The same bolt locks each folding wing and lifts the parachute lid: three to an aircraft, 450 a year.

Datum: the guide's front face, z toward the nose. The guide's bore is 6.25 and 38.5 deep. At its floor stands a spring, 5.5 outside, of 0.5 wire, 18 long when the bolt is out, pushing with 3 to 6 N. A thumb knob with an M3 thread enters from the side at z -11 and moves 7.5.

For the lock, a fixed spar with a 4 mm hole lies at z 4.2 to 6.2. The spread wing's ear, with a 4.3 hole, lies at z 6.45 to 7.95; the folded wing's ear at 2.45 to 3.95. The bolt must hold either, clear both when drawn, and give way by itself to the closing wing. The spread wing's ear pushes sideways with 170 N. Rain and dust get in.

The nose is 3.96 mm in diameter for the spar's hole and ends at z 8.6, 0.65 mm beyond the outer ear. Drawn back by 7.5 mm it ends at 1.1, clear of both ears. Between spar and ear, where the bevel has begun, 170 N shears about 11 mm², or 15 MPa.

Closing by itself needs a slope: one side of the nose is bevelled at 45 deg. The bevel begins at z 5.7, still inside the spar, so the ear can never catch on the plain flank. The load of the locked wing comes on the opposite, full side.

Behind the nose a 6 mm body, 20 mm long, slides in the guide and has room for the M3 cross hole. Its rear shoulder takes the spring, and a 4 mm tail, 5 long, centres it. Stainless 303 stands the wet without grease. Both ends are turned, the bevel milled, the hole tapped.

CAD program (CadQuery, mm):

```python
"""Spring bolt."""

import math
import cadquery as cq

BOLT_NOSE = 8.6
KNOB_AT = -11
SPRING_SEAT = -20.5
BOLT_PROFILE = [(0, BOLT_NOSE), (1.5, BOLT_NOSE), (1.98, BOLT_NOSE - 0.5), (1.98, -0.5), (3, -0.5), (3, SPRING_SEAT), (2, SPRING_SEAT), (2, -25.5), (0, -25.5)]
BEVEL, BEVEL_Z = 45, 5.7  # on the side of the nose that the closing wing's ear meets; it begins inside the spar
KNOB_THREAD = 3


def turned(profile):
    """A piece turned about z from its (radius, z) outline."""
    return cq.Workplane("XZ").polyline(profile).close().revolve(360, (0, 0), (0, 1))


flank, rise = BOLT_PROFILE[2][0], BOLT_NOSE - BEVEL_Z

# the closing wing's ear pushes it back by this bevel
bevel = (
    cq.Workplane("YZ")
    .polyline([(-flank, BEVEL_Z), (rise / math.tan(math.radians(BEVEL)) - flank, BOLT_NOSE), (-flank, BOLT_NOSE)])
    .close()
    .extrude(3, both=True)
)
knob_hole = cq.Workplane("YZ", origin=(0, 0, KNOB_AT)).circle(KNOB_THREAD / 2).extrude(5, both=True)

result = turned(BOLT_PROFILE).cut(bevel).cut(knob_hole)
```
